At the ends of a stair-climbing wheelchair's ground track, the rubber belt turns round free-running wheels, 2,400 a year. The belt is 48 mm wide and 16 mm thick over its cleats; inside, two smooth cord bands cover 13 to 24 mm from its middle, and between them stand teeth 26 mm wide and 4 mm high. The axle lies 48 mm above the tread line, between plates 50 mm apart. It carries two 6002 bearings, 15 × 32 × 9 mm, with their inner faces 12 mm from the middle. At the front wheel a yoke pushes the axle to tension the belt; its two 3 mm arms pass between wheel and plates, 43.6 mm apart inside. Belt pull and a stair edge together can load the wheel with 2,300 N at about 50 rpm, in water and grit.

The axle height less the belt's thickness sets the radius: 48 − 16 = 32 mm, so the wheel is 64 mm across. I turn it from acetal rod, which doesn't rust and runs quietly against the belt. Turning needs no mould.

It is 42 mm wide, which leaves 4 mm to each plate, but at the front only (43.6 − 42) / 2 = 0.8 mm to each arm of the yoke, so it can't be made wider. A groove 27 mm wide and 4 mm deep takes the teeth. Its sides guide the belt with 0.5 mm of play each way, and its floor lets the teeth roll while the cord bands run on the two 7.5 mm rims.

Averaged over the rims' projected area, the 2,300 N gives 2,300 / (15 × 64) = 2.4 MPa, which acetal bears easily. Each end has a 9 mm deep bearing seat, 0.08 mm under 32 mm for a press fit. A 27 mm bore between the seats leaves a shoulder that locates each outer ring and clears the axle. About 12 mm of wall remains between seat and groove.

CAD program (CadQuery, mm):

```python
"""Idler. The cord bands roll on its rims, and the teeth on the floor of its groove."""

import cadquery as cq

IDLER_D = 64
IDLER_W = 42
BELT_TOOTH_W = 26
BELT_TOOTH_H = 4
TOOTH_WAY = BELT_TOOTH_W + 1

BEARING_6002 = (15, 32, 9)
IDLER_SEAT = IDLER_W / 2 - BEARING_6002[2]

r, z, seat = IDLER_D / 2, IDLER_W / 2, BEARING_6002[1] / 2 - 0.04  # press seats for bearings 6002
half = [(13.5, IDLER_SEAT), (seat, IDLER_SEAT), (seat, z - 0.5), (seat + 0.5, z), (r - 0.5, z), (r, z - 0.5), (r, TOOTH_WAY / 2), (r - BELT_TOOTH_H, TOOTH_WAY / 2)]

result = (
    cq.Workplane("XZ")
    .polyline(half + [(x, -y) for x, y in half[::-1]])
    .close()
    .revolve(360, (0, 0), (0, 1))
)
```
